- Seals a cable socket's metal frame to the top of a drive's housing, where hose water can stand (IP65).
- Two go into each drive: 5,000 a year.
- Datum: the centre of the frame. The frame's flat foot measures 59 by 27.6 mm, with 3 mm corners.
- The housing has a window of 39 by 19 mm under it.
- Two round lands, 5.2 mm across, stand on the housing 24.5 mm to each side along the frame's length. The screws clamp the frame onto them, and they leave a gap of 0.8 mm.
- The screws come from inside the housing, so their holes must lie on the dry side.

The lands fix the gap, so 1 mm NBR sheet is squeezed by 20% and cannot be crushed by the screws.

The gasket is a plain rectangular ring with the frame's own outline, 59 by 27.6 mm, so it is easily laid in place by eye. The strip is 2.2 mm wide. That width follows from the lands: their outer edges lie 27.1 mm from the centre, and the ring's inside at 27.3 mm just passes them.

Both lands, both screws and the housing's window are therefore inside one closed line. The sheet needs no screw holes, and no screw needs a seal of its own.

The ring is cut on a steel-rule die. It is the same turned end for end or upside down, so it cannot be fitted wrongly.

CAD program (OpenSCAD, mm):

```openscad
// Socket gasket.

$fn = 96;

GASKET_T = 1;
SOCKET_L = 59;
SOCKET_W = 27.6;
RIM = 2.2;
OUTER_R = 3;
WINDOW_R = 2;
eps = 0.01;

module rounded_box(l, w, r) {
    offset(r = r)
        square([l - 2 * r, w - 2 * r], center = true);
}

difference() {
    linear_extrude(height = GASKET_T)
        rounded_box(SOCKET_L, SOCKET_W, OUTER_R);
    translate([0, 0, -eps])
        linear_extrude(height = GASKET_T + 2 * eps)
            rounded_box(SOCKET_L - 2 * RIM, SOCKET_W - 2 * RIM, WINDOW_R);
}
```
